- Job: take the pull of a single lifting eye and spread it under the plastic deck of an underwater vehicle.
- Lifting stud M12 at (0, 0), 1,060 N upward. Four M8 studs at (±150, ±160), x across and y aft, share it.
- At the stern a tether block hangs on two M6 at (±45, 300.5) and pulls 1,060 N aft, 25 below this part's underside. Before the vehicle has swung to hang from its tether, the pull is 530 N upward at y = 331.
- Also carried: a compass on two M4 at (±20, 200), whose 16 mm plug must pass; a cable comb on two M5 at (±28, 248); an instrument on four M4 on a 48 circle about (0, 293), with a 34 mm way for its lead.
- Keep clear of two vertical water jets, 108 across, at (±183, 0), and of a camera head 150 wide that swings back to y = -94.
- Sea water, in contact with stainless studs. 50 a year.

A flat load path needs only a flat plate: 5 mm 6061, cut by laser, tapped and hard anodised.

The waist is 236 wide, which keeps it 11 mm out of each jet. Its front edge stops at y = -80, behind the camera head. Four ears reach out to the M8 studs. An ear carries 265 N at 96 mm from its root, which is about 30 wide: 265 × 96 / (30 × 5² / 6) = 204 MPa if the deck gives no help, against a yield near 270. Corners of 14 radius keep the roots free of notches.

A tail 80 wide runs aft and widens to 116 above the tether block. At the compass 54 mm of metal is left. The tether pulls 27.5 below the plate's middle: 1060 × 27.5 / (54 × 5² / 6) = 130 MPa, again without the deck's help.

The upward pull of 530 N acts 131 aft of the compass: 530 × 131 / (54 × 5² / 6) = 309 MPa. At the tail's root, 80 wide and 251 from the pull, it is worse: 530 × 251 / (80 × 5² / 6) = 399 MPa, so alone the tail would yield. Here it needs the deck, whose stern is 15 mm HDPE, 118 long and 490 between the side plates. Even with its ends free to turn, the deck gives 48 × 1000 × 33,200 / 490³ = 13.5 N/mm, against 3 × 69,000 × 833 / 251³ = 10.9 N/mm for the tail. The tail then keeps 45% of the pull, which is 178 MPa at the root and 138 MPa at the compass.

The tether block lies under the plate from y = 288 to 313. With a plain front it would leave only the front 12 mm of the instrument's 34 mm way open: a 6 mm lead passes, but a 16 mm plug does not. The way can't grow forward, for an M4 hole begins 5 mm ahead of it. So the block's designer is asked for a groove down the whole front of the block, 20 wide about x = 0 and 6 deep. That would leave 18 mm open, and the plug would pass with the block in place. Until the block has this groove, put the plug through before the block is screwed on. Behind the groove the block is still 19 thick, and the eye bolt's shank needs 13.

The M4 screws at (±24, 293) end over the block, and one that stood out would bear on it instead of clamping the instrument. The block's designer is therefore also asked for a pit under each, 6 wide and 5 deep, so that these screws may stand out by up to 4. Until the block has these pits, they must not stand out below the plate.

Stainless studs in sea water would eat the aluminium wherever the anodising is scratched, so an M5 hole at y = 172 takes a zinc anode. Anodising insulates, so mask the thread and a 24 mm circle round it on the underside: the zinc must sit on bare metal.

The model, in FreeCAD:

```python
"""Spreader."""

import math
import FreeCAD as App
import Part
from FreeCAD import Vector

SIDES = (1, -1)  # port, starboard
CLEAR = {2: 2.4, 3: 3.4, 4: 4.5, 5: 5.5, 6: 6.6, 8: 9, 12: 13}  # ISO 273, medium; M12 is of the fine series
post_at = [(a * 150, b * 160) for b in SIDES for a in SIDES]
stern_well_y = 293
well_hole_d, well_pcd = 34, 48  # the instrument's seat at the stern: a way for its lead, and four M4
spreader_t, spreader_waist, spreader_ear, spreader_r = 5, (118, 80), (100, 168, 178), 14
spreader_tail, spreader_pad = (40, 262), (58, 280, 328)  # half widths and lengths of the tail and of its wider end, which take the tether's pull
spreader_anode_y = 172
post_m = 8
lift_m = 12
anchor_y = 313
anchor_t = 25
anchor_screw_x = 45
compass_y = 200
compass_screw_x, compass_hole_d = 20, 18  # the hole passes its plug
comb_y = 248
comb_screw_x = 28


def polar(r, angle, z=0):
    return Vector(r * math.cos(math.radians(angle)), r * math.sin(math.radians(angle)), z)


def drilled(shape, points, d):
    """The plate with holes through it at the points."""
    return shape.cut([Part.makeCylinder(d / 2, spreader_t + 2, Vector(x, y, -1)) for x, y in points])


def both_sides(points):
    """A closed outline from its half on the +x side."""
    return [*points, *[(-x, y) for x, y in reversed(points)]]


well_screw_at = [(x, stern_well_y + y) for x, y, _ in (polar(well_pcd / 2, a) for a in range(0, 360, 90))]
anchor_screw_at = [(a * anchor_screw_x, anchor_y - anchor_t / 2) for a in SIDES]
compass_screw_at = [(a * compass_screw_x, compass_y) for a in SIDES]
comb_screw_at = [(a * comb_screw_x, comb_y) for a in SIDES]


def spreader_blank():
    (wx, wy), (ex0, ex1, ey) = spreader_waist, spreader_ear
    quarter = [(wx, wy - 10), (ex1, ey - 45), (ex1, ey), (ex1 - 40, ey), (ex0 - 12, wy)]
    tail = [(spreader_tail[0], wy), spreader_tail, *[(spreader_pad[0], y) for y in spreader_pad[1:]]]
    outline = both_sides([*[(x, -y) for x, y in reversed(quarter)], *quarter, *tail])
    points = [Vector(x, y, 0) for x, y in outline]
    p = Part.Face(Part.makePolygon(points + points[:1])).extrude(Vector(0, 0, spreader_t))
    p = p.makeFillet(spreader_r, [e for e in p.Edges if e.BoundBox.ZLength > spreader_t / 2])
    p = drilled(p, [(0, 0)], CLEAR[lift_m])
    p = drilled(p, post_at, CLEAR[post_m])
    p = drilled(p, [(0, stern_well_y)], well_hole_d)
    p = drilled(p, [(0, compass_y)], compass_hole_d)
    p = drilled(p, comb_screw_at, CLEAR[5])
    p = drilled(p, anchor_screw_at, CLEAR[6])
    return p


p = spreader_blank()
p = drilled(p, [(0, spreader_anode_y)], 5)
p = drilled(p, well_screw_at + compass_screw_at, 4)

result = p
Part.show(result)
```
